This wheel gives a cord holder its quarter turn at each tie and locks it in between, passing the motion to a gear beside it on the same 8 mm shaft. The driver turns at 93 rpm on a parallel shaft 87.56 mm away, with a 10 mm pin at 61.91 mm radius and a locking disc of 46 mm radius, cut away where the wheel must turn; measured from the gear's 34 mm boss, the disc begins level with its face, the pin 1 mm out, and the driver's arm passes 9 mm out. If the holder jams, the motor stalls at 26 N m and the pin presses with 26,000 / 61.9 = 420 N at mid-move, and harder nearer the ends of the move, until the 3 mm spring pin that holds the holder on its 12 mm shaft shears, at about 5,500 / 2 × 12 = 33,000 N mm; the works are greased weekly but open to some dirt, and 300 wheels are made a year.

Four slots at 90° give the quarter turn. The pin's radius is the shaft distance divided by √2, so the pin enters each slot along its length and starts the wheel without a knock. The slots are 10.4 mm wide for the 10 mm pin and end 0.7 mm beyond its deepest point.

Between the slots, four hollows of 46.15 mm radius fit round the locking disc with 0.15 mm to spare, and hold the wheel still. At least 10.5 mm of metal remains between slot and hollow.

The wheel is 7.94 mm C45 plate, which stays 1.06 mm clear of the driver's arm and meets the pin over 6.9 mm. A laser-cut blank saves milling away the slots; the outline is then milled all round for accuracy, and blackened.

Two 5 mm pins, 24 mm apart, join it to the gear. In a jam at mid-move each carries 420 × 25.6 / 24 = 448 N. Nearer the ends of the move the driver's pin wedges, and the load grows until the holder's spring pin shears; the gears to the holder are equal, so each of the two pins then carries 33,000 / 24 = 1,375 N, or 70 N/mm² across its 19.6 mm². Plain steel pins bear that, so the shaft needs no key.

CAD program (FreeCAD, mm):

```python
"""Geneva star."""

import math

import FreeCAD as App
import Part
from FreeCAD import Vector


def heading(way):
    return math.degrees(math.atan2(way.y, way.x))


T8 = 7.94
NEEDLE_Y = -138
MOTOR = Vector(39, 158, 0)
WORM_CENTRES = 40
MAIN = Vector(75, MOTOR.y - WORM_CENTRES, 0)
CAM = Vector(-124, MAIN.y, 0)
CORD_OFFSET = 7  # from the holder's axis back to the plane of the needle that brings the cord
HOLDER = Vector(NEEDLE_Y - CORD_OFFSET, 245, 0)
GEAR_MODULE = 1.5
STAR_GEAR_TEETH = 28
HOLDER_GEAR_TEETH = 28
STAR = HOLDER - Vector(0, GEAR_MODULE * (STAR_GEAR_TEETH + HOLDER_GEAR_TEETH) / 2, 0)
STAR_PINS = [(-12, 0), (12, 0)]
GENEVA_CENTRES, GENEVA_LINE = (STAR - CAM).Length, heading(STAR - CAM)
GENEVA_CRANK = GENEVA_CENTRES / math.sqrt(2)
GENEVA_PIN_D = 10
GENEVA_LOCK_R = 46
STAR_R, GENEVA_SLOT_W = math.hypot(GENEVA_CRANK, GENEVA_PIN_D / 2), GENEVA_PIN_D + 0.4
UP = Vector(0, 0, 1)


def slot(x0, x1, width, height):
    """A slot along X, round about x0 and open at x1."""
    r = width / 2
    a, b = Vector(x0, r, 0), Vector(x0, -r, 0)
    c, d = Vector(x1, -r, 0), Vector(x1, r, 0)
    outline = Part.Wire([
        Part.Arc(a, Vector(x0 - r, 0, 0), b).toShape(),
        Part.makeLine(b, c),
        Part.makeLine(c, d),
        Part.makeLine(d, a),
    ])
    return Part.Face(outline).extrude(Vector(0, 0, height))


# the cutters lie along X and are turned into place
lock = Part.makeCylinder(GENEVA_LOCK_R + 0.15, T8, Vector(GENEVA_CENTRES, 0, 0))
pin_slot = slot(GENEVA_CENTRES - GENEVA_CRANK - 0.5, STAR_R + 5, GENEVA_SLOT_W, T8)

piece = Part.makeCylinder(STAR_R, T8)
for k in range(4):
    angle = GENEVA_LINE + 90 * k
    piece = piece.cut(lock.rotated(Vector(0, 0, 0), UP, angle))
    piece = piece.cut(pin_slot.rotated(Vector(0, 0, 0), UP, angle + 45))
piece = piece.cut(Part.makeCylinder(8 / 2, T8))
for x, y in STAR_PINS:
    piece = piece.cut(Part.makeCylinder(5 / 2, T8, Vector(x, y, 0)))

result = piece
Part.show(result)
```
